When a 4 kg robot falls on its face, its chest must not strike the ground. Two of these parts, one on each side, take the blow. Ten are needed a year.

- Each sits between two level plates of the chest, 165 mm apart face to face. Both plates have 2.7 mm holes at 24 and 19 mm ahead of the chest's centre plane, and are 3 mm thick. Screws enter from outside.
- The plates' front edge is at 26.5 mm. Behind the holes, a housing on the lower plate limits the room to 15 mm.
- To be protected: a servo nose that reaches 38.3 mm forward, and screw heads at 37.4 mm.
- Worst load: the robot lands on another player, 110 N at half height, pushing backward. The part must not stay bent, nor touch the screw heads.
- Light, for indoor use.

A U that bridges the two plates keeps the chest open and needs no extra brackets. I put its front face at 44.5 mm, 6.2 mm ahead of the servo's nose. The bar is 3 mm thick and 6 mm wide, which leaves 4.1 mm between it and the screw heads.

With its ends held, 110 N in the middle gives 110 x 159 / 8 = 2190 N mm. The section modulus is 6 x 3² / 6 = 9 mm³, so the stress is about 240 MPa. That is close to the yield of 6061 but about half that of 7075, so I take 7075. The bar bends by about 2.4 mm. Its legs stand 18 mm out of the plates and let its ends turn a little, which makes that about 2.8 mm and 260 MPa; it still stays clear.

It is milled flat from 6 mm plate, which leaves the inside corners with a radius of 2.5 mm, where a tight fold in this alloy could crack. Each leg has two M2.5 threads through its 3 mm, so no nuts are needed inside the chest.

The part in build123d (millimetres):

```python
"""Front guard, drawn lying flat: x runs along the chest's height, y backward from the guard's front face.

GUARD_FRONT and GUARD_SCREWS count from the chest's centre plane, minus to the front.
"""

from build123d import *

PLATE = 3
M25 = 2.5
CORNER = 2.5  # radius of the U's inside corners
SPACER = 3
ANKLE_Z = 58
LINK = 114
KNEE_GAP = 42
KNEE_Z = ANKLE_Z + LINK + KNEE_GAP / 2
HIP_Z = KNEE_Z + KNEE_GAP / 2 + LINK
HIP_YOKE_UP = 26
STRIP = 6
YAW_SUNK = 2
YAW_RING_Z = HIP_Z + HIP_YOKE_UP
YAW_Z = YAW_RING_Z + SPACER
FLOOR_Z = YAW_Z + YAW_SUNK  # the lower plate's upper face, above the ground
TOP_Z = 524
GUARD_FRONT = -44.5
GUARD_SCREWS = (-24, -19)
GUARD_PAST = 3


def holes(face, points, diameter, depth=None):
    with Locations(face), Locations(*points):
        Hole(diameter / 2, depth)


def span(x, y, radius=0, mode=Mode.ADD):
    """A rectangle from x[0] to x[1] and from y[0] to y[1]."""
    size = abs(x[1] - x[0]), abs(y[1] - y[0])
    with Locations((sum(x) / 2, sum(y) / 2)):
        RectangleRounded(*size, radius, mode=mode) if radius else Rectangle(*size, mode=mode)


def guard_bar(inside, reach, screws, hole):
    """A U cut from plate: its outer face on y = 0, its legs along y."""
    half = inside / 2
    with BuildPart() as bar:
        with BuildSketch():
            span((-half - PLATE, half + PLATE), (0, reach), 1)
            span((-half, half), (PLATE, 2 * reach), CORNER, Mode.SUBTRACT)
        extrude(amount=STRIP)
        holes(Plane.YZ, [(y, STRIP / 2) for y in screws], hole)
    return bar.part


screws = [y - GUARD_FRONT for y in GUARD_SCREWS]

result = guard_bar(TOP_Z - FLOOR_Z - 2 * PLATE, max(screws) + GUARD_PAST, screws, M25)
```
